One of two doors, 16,000 a year, that shut the battery bays of a 2U case behind a snap-on bezel. Each keeps a 23 kg cartridge home and must fold right back, onto the other door. In mm: x from the centre plane, y back from the case's front, z from mid-height.

- Hinge: both doors turn on one vertical 5 mm pin at x 0, y −8, between fixed lugs whose inner faces are at z ±34.5.
- Jamb: front face at y 1.5, M3 threads at x 207, z ±23. The screws are captive in 6.4 mm holes and turned by hand. Their 8 mm knobs reach to y −9, or −14 when undone.
- Cartridge: front at y 6, centred at x 105. Its handle, 93 x 25, reaches to y −16 at z 0. The handle's rivet heads, 5.2 across, at x 50 and 160, z ±6, reach to y 2.2.
- Catch tip and bezel hook: beyond x 206, within 12 of z 0.
- Bezel: inner face at y −19.
- Load: 226 N forward if the case is tipped.
- The door is earthed by an M4 screw, and air must pass.

Both doors share a pin, so their eyes must nest. I set this door's eyes slightly off centre, from z −32.4 to +34.2. The same door turned over then nests with its twin, with 0.3 mm between neighbouring faces, and one progressive die makes both.

The door is 1.5 mm steel, powder-coated. Flanges along top and bottom run forward to the pin's line; they stiffen the panel and carry the eyes, bored 5.2 mm.

A window of 120 x 31 mm passes the handle and its rivet heads. Folded back, the door stops 2° short of flat: there its undone screw knobs meet its twin's, which they would otherwise overlap by 7 mm at x 207. The other cartridge's handle then ends about 2 mm behind the panel.

Four embossed buttons on the back, 3.5 mm high, stop 1 mm short of the cartridge. They sit 84 mm either side of its centre, close to the hinge and the screws, so a forward push on them hardly bends the panel. The window's width follows from this too: the handle's rivet heads end only 0.7 mm behind the panel, and beside a window of 101 mm, enough for the handle alone, they would strike it 0.3 mm before the buttons bear. At 120 mm the heads pass into the window, with 2.4 mm to spare at either end.

A notch at the free end clears catch and hook. Two rows of 4.5 mm holes let air in, and a tapped M4 collar takes the earth screw.

The model, in FreeCAD:

```python
"""Door. The right door, from the middle of the front. Turned over, it is the left one; the eyes nest, so each folds back onto the other."""

import math
import FreeCAD as App
import Part
from FreeCAD import Vector

BOTH = (1, -1)
BAY_X = 105
GUIDE_X = 202
CATCH_X = 207.7
HOOK_W = 24
PIVOT_Y = -8
PIN_D = 5
EYE = 5.5
LUG_Z = 36.5
BRACKET_T = 2
DOOR_T = 1.5
DOOR_END = 213
DOOR_PLAY = 0.3
DOOR_EARTH = (38, 6)
DOOR_SCREW_X = 207
DOOR_SCREW_DZ = 23
FERRULE_D = 6.4
TRAY_Y = 6
HANDLE_W = 25
RIVET_X = 55  # the handle's rivets, either side of BAY_X

M4 = {"tap": 4, "h": 1.4}
EMBOSS = {"d": 6, "h": TRAY_Y - DOOR_T - 1}

X, Y, Z = Vector(1, 0, 0), Vector(0, 1, 0), Vector(0, 0, 1)


def box(x, y, z):
    """A block between two values on each axis."""
    size = [b - a for a, b in (x, y, z)]
    return Part.makeBox(*size, Vector(x[0], y[0], z[0]))


def edges(shape, along, x=None, y=None):
    """The edges along a direction, with their middles at the given x and y."""
    return [
        e for e in shape.Edges
        if abs(e.tangentAt(e.FirstParameter).dot(along)) > 0.999
        and (x is None or abs(e.CenterOfMass.x - x) < 1e-5)
        and (y is None or abs(e.CenterOfMass.y - y) < 1e-5)
    ]


top = LUG_Z - BRACKET_T - DOOR_PLAY
low, root = top - DOOR_T - DOOR_PLAY, EYE + 0.5

# folded sheet, with its free corners rounded
inside = box((root, GUIDE_X - 3), (PIVOT_Y, 0), (DOOR_T - low, top - DOOR_T))
inside = inside.makeFillet(DOOR_T, edges(inside, X, y=0))
door = box((root, GUIDE_X - 3), (PIVOT_Y, DOOR_T), (-low, top))
door = door.makeFillet(2 * DOOR_T, edges(door, X, y=DOOR_T)).cut(inside)
door = door.makeFillet(2, edges(door, Z, x=GUIDE_X - 3, y=PIVOT_Y))

# free end
end = box((root, DOOR_END), (0, DOOR_T), (2 * DOOR_T - low, low - 2 * DOOR_T))
end = end.cut(box((CATCH_X - 1.7, DOOR_END), (0, DOOR_T), (-HOOK_W / 2 - 2, HOOK_W / 2 + 2)))  # clears the catch and the bezel's hook
end = end.makeFillet(2, edges(end, Y, x=DOOR_END))
door = door.fuse(end)

# hinge eyes
a = EYE * math.sqrt(0.5)
curl = Part.Arc(Vector(0, EYE, 0), Vector(-a, -a, 0), Vector(EYE, 0, 0)).toShape()
tail = Part.makePolygon([Vector(EYE, 0, 0), Vector(root, 0, 0), Vector(root, EYE, 0), Vector(0, EYE, 0)])
eye = Part.Face(Part.Wire([curl] + tail.Edges)).extrude(Vector(0, 0, DOOR_T))
eye = eye.cut(Part.makeCylinder(PIN_D / 2 + 0.1, DOOR_T))
door = door.fuse([eye.translated(Vector(0, PIVOT_Y, z)) for z in (top - DOOR_T, -low)])

# handle opening, which also takes the handle's rivet heads
w, h = 2 * RIVET_X + 10, HANDLE_W + 6
opening = box((BAY_X - w / 2, BAY_X + w / 2), (0, DOOR_T), (-h / 2, h / 2))
door = door.cut(opening.makeFillet(3, edges(opening, Y)))

# vents
door = door.cut([
    Part.makeCylinder(2.25, DOOR_T, Vector(BAY_X + 9 * (i - 7.5), 0, s * 23), Y)
    for i in range(16) for s in BOTH
])

# screws
door = door.cut([
    Part.makeCylinder(FERRULE_D / 2, DOOR_T, Vector(DOOR_SCREW_X, 0, s * DOOR_SCREW_DZ), Y)
    for s in BOTH
])

# embossed feet
feet = [
    Part.makeCone(
        EMBOSS["d"] / 2 + EMBOSS["h"], EMBOSS["d"] / 2, EMBOSS["h"],
        Vector(BAY_X + i * 84, DOOR_T, j * 17), Y,
    )
    for i in BOTH for j in BOTH
]
door = door.fuse(feet).cut([foot.translated(Vector(0, -DOOR_T, 0)) for foot in feet])

# extruded and tapped earth point
earth_x, earth_z = DOOR_EARTH
collar = Part.makeCylinder((M4["tap"] + DOOR_T) / 2, M4["h"], Vector(earth_x, DOOR_T, earth_z), Y)
tapping = Part.makeCylinder(M4["tap"] / 2, DOOR_T + M4["h"], Vector(earth_x, 0, earth_z), Y)
door = door.fuse(collar).cut(tapping)

result = door.removeSplitter()
Part.show(result)
```
